Soft, wet gel beads of 7 to 8 mm wait in a toy launcher for a puff of air at 0.5 bar, up to three times a second, and this part must hold each bead until then and keep the air from leaking backward. It lies in a socket 9.3 mm across at the back and 9.4 mm at the front; from the socket's rear shoulder, which has an 8.2 mm opening, a barrel of 7.6 mm bore closes the front at 6.9 mm. An air nozzle, 7.4 mm across with a small chamfer, enters 0.6 mm from behind under a light spring of at most 3.2 N. The yearly number is 100,000.

Two jobs call for two lips in one soft ring. Silicone stays elastic when wet and lets both lips strip off the core pin of the mould.

The rear lip opens to 7.1 mm and lies right at the rear face, because the nozzle enters only 0.6 mm. In the socket the lip closes to about 6.9 mm, so the 7.4 mm nose has to stretch it by nearly 0.5 mm. That is too tight as drawn: the nose's chamfer starts at 7.0 mm, too wide to lead it in, and the light spring may leave it standing on the lip, where air can leak backward. The lip must be moulded at 7.3 mm; it then closes to about 7.1 mm, lets the chamfer in and is still stretched by nearly 0.3 mm to seal. The front lip narrows to 6.8 mm, so it holds even the smallest bead. In the socket it closes to about 6.6 mm. A 7 mm bead doesn't fill the bore, so air at 0.5 bar pushes it on the lip's circle only, with 0.05 × 34 = 1.7 N, to drive it past; a bead that fills the bore gets 0.05 × 43 = 2.2 N. Between the lips the bore is moulded at 7.6 mm, the same as the barrel's, and closes to about 7.4 mm in the socket, so the only step on the bead's way into the barrel is one that widens.

The outside grows from 9.4 to 9.6 mm, slightly more than the socket, so the ring seals there too. This squeeze, 0.14 mm at the back and 0.2 mm at the front, closes the bore and both lips by about as much. It is 6.9 mm long and is trapped between shoulder and barrel.

The model, in FreeCAD:

```python
"""Breech rubber. Built along z from its rear. The rear lip seals on the nozzle's nose; the front lip holds the bead until the air comes."""

import FreeCAD as App
import Part
from FreeCAD import Vector

BARREL_BORE = 7.6
BARREL_X = (44.5, 128.5)
RUBBER_X, RUBBER_D, WIPER_D, LIP_D = 37.6, 9.4, 7.1, 6.8  # for soft beads of 7 to 8


def turned(points):
    """A profile of (radius, height) revolved about the z axis."""
    ring = [Vector(x, 0, z) for x, z in points]
    face = Part.Face(Part.makePolygon(ring + ring[:1]))
    return face.revolve(Vector(0, 0, 0), Vector(0, 0, 1), 360)


length, r, bore = BARREL_X[0] - RUBBER_X, RUBBER_D / 2, BARREL_BORE / 2
wiper = [(bore, 0), (WIPER_D / 2, 0.1), (WIPER_D / 2, 0.7), (bore, 1.3)]
lip = [(bore, length - 2.2), (LIP_D / 2, length - 1.4), (LIP_D / 2, length - 1), (bore, length - 0.3), (bore, length)]
rubber = turned([*wiper, *lip, (r + 0.1, length), (r, 0)])

result = rubber
Part.show(result)
```
